- Hinge pin that couples a battery box of about 24 kg to a skate's chassis. Two pins share one horizontal axis, 80 mm above the floor.
- Each passes through two ears on the box, 4 thick with 10.5 mm holes, whose outer faces are 36 apart, and through a 10.5 mm bush between them, in a 12 mm lug that is welded to the chassis.
- Load: 1.9 kN if the box hangs from one pin. The box swings 6 degrees each way, until its ears meet the chassis about 18 below or above the axis; its weight of 240 N acts about 140 in front of the axis, and 240 x 140 / 18 is 1.9 kN. With the other pin out, the weight also acts up to about 310 to one side, and twists the pin in its bush with 240 x 310, or 74 N m.
- It must come out by hand, from the side, without tools, and mustn't work loose on rough floors.
- Room: the gap between box and chassis is 35 wide, with the pin in its middle. Outside the ears nothing is in the way, and the gap ends 18 from them, at the skate's side; inside them 25 is free.
- Indoors, with drips of coolant; 600 a year.

Strength is enough: 1.9 kN on two sections of a 10 mm rod is 12 MPa. The twist adds 2.3 kN at each ear, up at one and down at the other; the worse section then takes 2.6 kN, or 33 MPa, and the rod bends by 80 MPa at the bush's end, 3 from the ear's centre. Bending gives 155 MPa even if the whole load sits midway between the ears, whose centres are 32 apart, and S235 yields at 235. The holes set the diameter, and handling sets the rest.

Plain S235 rod is bent by 90 degrees to a radius of 15, with 15 more of straight grip. The bent end stands just outside the 35 mm gap, where fingers can hook it, and reaches about 28 beyond the ears, or 10 past the skate's side. It can tip by 55 degrees at most, as the spring clip is 37 long and meets the sides of the gap. If the clip is put in while the bent end hangs, that still clears the floor by 50.

Two 2.5 mm cross holes keep the pin in place. The one 7.5 from the tip takes a spring clip that is pulled by hand. The one at 46.5 takes a pressed-in stop pin, so the rod can't slide through as far as its bend. Between the holes' near edges there are 36.5, half a millimetre more than the pair of ears.

Both ends have a 1 mm chamfer, which helps the tip find three holes in a row. Zinc plating is enough against the drips.

CAD program (FreeCAD, mm):

```python
"""Hitch pin."""

import FreeCAD as App
import Part
from FreeCAD import Vector

PLATE = 12
WELD_CLIP = 8
HITCH_PIN_D = 10
EAR_T = 4
HANDLE_R, HANDLE_L, HITCH_PIN_L, CLIP_HOLE_AT, CLIP_HOLE_D = 15, 15, 52, 7.5, 2.5
CLIP_PLAY = 0.5  # room for the R-clip outside the widest pair of welded ears
EAR_X = PLATE / 2 + WELD_CLIP  # the ears stand clear of the lug's fillets, and its bush reaches out to them
STOP_HOLE_AT = CLIP_HOLE_AT + CLIP_PLAY + 2 * (EAR_X + EAR_T) + CLIP_HOLE_D

# straight shank, quarter bend and handle
shank = Part.makeCylinder(HITCH_PIN_D / 2, HITCH_PIN_L, Vector(0, 0, 0), Vector(1, 0, 0))
section = Part.Face(Part.Wire(Part.makeCircle(HITCH_PIN_D / 2, Vector(HITCH_PIN_L, 0, 0), Vector(1, 0, 0))))
bend = section.revolve(Vector(HITCH_PIN_L, 0, HANDLE_R), Vector(0, -1, 0), 90)
handle = Part.makeCylinder(HITCH_PIN_D / 2, HANDLE_L, Vector(HITCH_PIN_L + HANDLE_R, 0, HANDLE_R))
pin = shank.multiFuse([bend, handle]).removeSplitter()

# both end rims
rims = [
    e for e in pin.Edges
    if e.CenterOfMass.x < 0.01 or e.CenterOfMass.z > HANDLE_R + HANDLE_L - 0.01
]
pin = pin.makeChamfer(1, rims)

for x in (CLIP_HOLE_AT, STOP_HOLE_AT):
    pin = pin.cut(Part.makeCylinder(CLIP_HOLE_D / 2, 2 * HITCH_PIN_D, Vector(x, 0, -HITCH_PIN_D)))

result = pin
Part.show(result)
```
